- Lid of a switch block's drive housing, and the upper bearing of its drive arm.
- Datum: the housing's centre. Its open top is 80.2 × 66.2 mm outside, with corners of 3 mm radius.
- Four screw posts, 6.2 mm across at the top, stand at x ±42 and y ±13, partly outside the housing's wall. ST3.5 screws clamp cap, housing and base together.
- The arm's round hub comes through at (0, −7). It is a tapered casting, 14.4 mm across at the housing's top and 14.3 mm at 2.5 mm above. Its shoulders lie 0.2 mm below the housing's top and must be kept down.
- A spring pulls the arm sideways; allow 100 N at this bearing. The arm turns 68° at each switching.
- Dry, greased, near live parts: flame retardant.
- 4,000 a year.

A flat lid can close the housing, hold the arm down and guide its hub, so no separate bearing is needed. It is moulded in flame-retardant PA6 with glass, which runs well on greased zinc.

The plate is 81 × 67 mm, 0.4 mm over the housing's top all round, and 2.5 mm thick. Hub and hole taper opposite ways, 1.4° apart, so a new hub bears only on the hole's lower rim. Once about 0.012 mm has worn off there, it bears on 0.5 mm of the height. The bearing pressure is then 100 / (14.6 × 0.5), about 14 MPa. The spring snaps the arm over fast, but the turns are short and occasional, and greased PA6 with glass stands this pressure.

The hub's hole is 14.65 mm at the top and narrows slightly downward with the mould's draft. That leaves 0.2 to 0.35 mm of play on the tapered hub. The rim of the hole covers the arm's shoulders and limits its lift to 0.2 mm.

Round ears of 7 mm carry the 3.8 mm screw holes out over the posts. Everything draws in one direction, so the mould needs no slides.

The part in build123d (millimetres):

```python
"""Switch cap."""

from math import radians, tan
from build123d import *

DRAFT = 0.7
CUT = Mode.SUBTRACT
BLOCK_W = 81
DECK_H = 67
CAP_T = 2.5
WALL = 2.4
BOSS_D = 7
BOSS_PITCH = (84, 26)
SPINDLE_Y = -7
ARM_HUB = 15


def post(d, z0, z1, at=((0, 0),), taper=0, mode=Mode.ADD):
    """Round bosses or holes from z0 to z1, which narrow on the way by the taper."""
    r, h = d / 2, abs(z1 - z0)
    planes = [Plane((x, y, z0), x_dir=(1, 0, 0), z_dir=(0, 0, z1 - z0)) for x, y in at]
    add([Solid.make_cone(r, r - h * tan(radians(taper)), h, plane) if taper else Solid.make_cylinder(r, h, plane) for plane in planes], mode=mode)


def pad(w, h, z0, z1, at=((0, 0),), taper=DRAFT, mode=Mode.ADD, r=0):
    """Rectangular ribs or pockets, likewise; r rounds their corners."""
    faces = [Face.make_rect(w, h, Plane((x, y, z0), x_dir=(1, 0, 0), z_dir=(0, 0, z1 - z0))) for x, y in at]
    extrude([face.fillet_2d(r, face.vertices()) if r else face for face in faces], abs(z1 - z0), taper=taper, mode=mode)


BOSSES = [(i * BOSS_PITCH[0] / 2, j * BOSS_PITCH[1] / 2) for i in (1, -1) for j in (1, -1)]

with BuildPart() as p:
    pad(BLOCK_W, DECK_H, 0, CAP_T, r=WALL + 1)
    post(BOSS_D, 0, CAP_T, BOSSES, DRAFT)
    post(ARM_HUB - 0.35, CAP_T, 0, [(0, SPINDLE_Y)], DRAFT, CUT)
    post(3.8, 0, CAP_T, BOSSES, mode=CUT)

result = p.part
```
